Near each end of its stroke, a robot's ram must first slow down and then stop. Inductive switches on the carriage watch for a target on the ram's side; design that target.
- The switches are 12 mm across and sense steel up to 4 mm away. Their faces stand 10 mm from the ram's steel wall.
- The slow-down switch comes first, and the limit switch 80 mm further on. The buffer is met 5 mm after that, and gives by 33 mm.
- The slow-down switch must stay on until the ram rests.
- Flat room on the wall: 32 mm wide, 6 mm thick steel behind it.
- Two per robot, 80 a year. Oil mist.

Length comes from the need to keep the slow-down switch on. From the first signal until the buffer is fully squeezed, the ram moves 80 + 5 + 33 = 118 mm. A flag 130 mm long still covers the slow-down switch then.

Thickness comes from the gap. At 8 mm the flag passes 2 mm from the switch faces, half of their range. The wall itself stays 10 mm away and is never sensed. A width of 20 mm covers the 12 mm switch and fits the strip.

Mild steel gives the switches their full range, so it is sawn from 20 × 8 flat bar in S235 and drilled in a jig. Two M5 countersunk screws at 90 mm pitch hold it in threads in the wall; a raised head would strike the switches. Zinc plating is thin and even, which keeps the gap true.

The model, in build123d:

```python
"""Z flag."""

from dataclasses import dataclass, replace
from build123d import *

DOWN = (0, 0, -1)
RIGHT = (1, 0, 0)
REAR = (0, 1, 0)
ON_BASE = (Align.CENTER, Align.CENTER, Align.MIN)
CLEARANCE = {4: 4.5, 5: 5.5, 6: 6.6, 8: 9, 10: 11, 12: 13.5, 16: 17.5, 20: 22}  # ISO 273 medium
Z_FLAG = (130, 20, 8)


@dataclass(frozen=True)
class Bore:
    """A machined hole. With a pitch it is tapped; with fit it is reamed or bored; sink is a countersink's diameter."""
    at: tuple
    along: tuple
    d: float
    depth: float
    blind: bool = False
    pitch: float = 0
    fit: bool = False
    sink: float = 0

    @property
    def drill_d(self):
        return round(self.d - self.pitch - (0.3 if self.fit else 0) + 0.001, 1)

    @property
    def drill_depth(self):
        return self.depth + 3 * self.pitch + (2 if self.fit else 0)

    @property
    def point(self):
        return 0.3 * self.drill_d if self.drill_d <= 25 else 0


def aim(origin, way):
    """A place whose own z points this way."""
    return Plane(origin, REAR if abs(Vector(way).X) > 0.9 else RIGHT, way).location


def row(count, pitch):
    return [(k - (count - 1) / 2) * pitch for k in range(count)]


def clear(points, along, screw, depth, sunk=False):
    """Clearance holes; a countersink takes an ISO 10642 head."""
    return [Bore(p, along, CLEARANCE[screw], depth, sink=2.24 * screw if sunk else 0) for p in points]


Z_FLAG_HOLES = clear([(x, 0, Z_FLAG[2]) for x in row(2, Z_FLAG[0] - 40)], DOWN, 5, Z_FLAG[2], sunk=True)


def drill(holes):
    """Cuts these holes in the part that is being built. A blind hole ends in its drill's point."""
    kinds = {}
    for h in holes:
        kinds.setdefault(replace(h, at=None, along=None), []).append(aim(h.at, h.along))
    for h, places in kinds.items():
        with Locations(*places):
            Cylinder(h.d / 2, h.depth, align=ON_BASE, mode=Mode.SUBTRACT)
            if h.sink:
                Cone(h.sink / 2, h.d / 2, (h.sink - h.d) / 2, align=ON_BASE, mode=Mode.SUBTRACT)
            if h.blind:
                Cylinder(h.drill_d / 2, h.drill_depth, align=ON_BASE, mode=Mode.SUBTRACT)
            if h.blind and h.point:
                with Locations((0, 0, h.drill_depth)):
                    Cone(h.drill_d / 2, 0, h.point, align=ON_BASE, mode=Mode.SUBTRACT)


size = Z_FLAG
holes = Z_FLAG_HOLES
r = 0
opening = 0

with BuildPart() as piece:
    with BuildSketch():
        RectangleRounded(size[0], size[1], r) if r else Rectangle(size[0], size[1])
        if opening:
            Circle(opening / 2, mode=Mode.SUBTRACT)
    extrude(amount=size[2])
    drill(holes)

result = piece.part
```
